This shaft carries a robot's drive wheel and takes its torque from a gearbox, whose 14 mm output with a 5 × 5 × 25 mm key ends 23 mm outward from the suspension arm's face. From that same face, two 25 × 52 × 15 mm bearings start at 2 and 34 mm, a seal for a 30 mm shaft lies from 51 to 58 mm, and the wheel seats at 71 mm with a 40 mm centre hole and four M8 screws on a 64 mm circle. The tyre, 175 mm in radius with its middle at 68 mm, brings 1,050 N upward and 280 N sideways at the ground, the peak torque is 60 N m, and 300 shafts a year work outdoors.

Everything here is round about one axis, so the shaft is turned from C45 and blackened. A 25 mm seat carries both bearings, with a shoulder at 49 mm outside and a circlip groove inside. Beyond it come the 30 mm seal track, a flange 84 mm across and 10 mm thick with M8 threads, and a 39.9 mm pilot for the wheel.

At the outer bearing the tyre bends the shaft with 1,050 × 0.0265 + 280 × 0.175 = 77 N m. The section there is solid, because the bore stops at 27 mm, and sees 50 MPa.

The gearbox end is hollow. Its keyway is slotted and runs out into a groove 20 mm across, which gives the tool room to finish. That groove lies between the bearings, so both seats stay closed. Its 2.5 mm wall is the weakest place in torsion: 60 N m over 1,811 mm³ is 33 MPa.

The model, in CadQuery:

```python
"""Hub shaft."""

import cadquery as cq

K6 = 0.01  # so much larger than its bore is a bearing's seat on a shaft
OUTPUT_D = 14
KEY_W = 5
WHEEL_BEARING = (25, 52, 15)
WHEEL_BEARINGS_AT = (2, 34)
HUB_FLANGE, WHEEL_PCD, WHEEL_PILOT = (61, 71), 64, 40
HUB_OUT = [(24, -3), (25 + K6, -2.5), (25 + K6, 49), (29, 49), (30, 50.5), (30, HUB_FLANGE[0]), (83, HUB_FLANGE[0]), (84, HUB_FLANGE[0] + 0.5), (84, HUB_FLANGE[1] - 0.5),
           (83, HUB_FLANGE[1]), (WHEEL_PILOT - 0.1, HUB_FLANGE[1]), (WHEEL_PILOT - 0.1, 76), (WHEEL_PILOT - 2, 77)]
HUB_BORE_DEEP = 30
KEYWAY_R = 9.3
CHIP_ROOM = (20, 22.5, 26)
CIRCLIPS = {10: (9.6, 1, 1.1), 16: (15.2, 1, 1.1), 20: (19, 1.2, 1.3), 25: (23.9, 1.2, 1.3)}  # DIN 471: groove diameter, thickness, groove width


def turn(outside):
    """Revolves about z what lies within a line of (diameter, z)."""
    line = [(0, outside[0][1]), *[(d / 2, z) for d, z in outside], (0, outside[-1][1])]
    return cq.Workplane("XZ").polyline(line).close().revolve(360, (0, 0), (0, 1))


def level(z):
    return cq.Workplane("XY", origin=(0, 0, z))


end = HUB_OUT[0][1]
groove, _, width = CIRCLIPS[WHEEL_BEARING[0]]

shaft = (
    turn(HUB_OUT)
    .cut(turn([(OUTPUT_D + 1, end), (OUTPUT_D, end + 0.5), (OUTPUT_D, end + HUB_BORE_DEEP)]))
    # circlip groove
    .copyWorkplane(level(WHEEL_BEARINGS_AT[0] - width))
    .circle((WHEEL_BEARING[0] + 1) / 2)
    .circle(groove / 2)
    .cutBlind(width)
    # chip room at the end of the keyway
    .copyWorkplane(level(CHIP_ROOM[1]))
    .circle(CHIP_ROOM[0] / 2)
    .cutBlind(CHIP_ROOM[2] - CHIP_ROOM[1])
    # keyway
    .copyWorkplane(level(end))
    .center(KEYWAY_R / 2, 0)
    .rect(KEYWAY_R, KEY_W)
    .cutBlind(CHIP_ROOM[2] - end)
    # wheel bolt holes
    .copyWorkplane(level(HUB_FLANGE[0]))
    .polarArray(WHEEL_PCD / 2, 45, 360, 4)
    .circle(8 / 2)
    .cutBlind(HUB_FLANGE[1] - HUB_FLANGE[0])
)

result = shaft
```
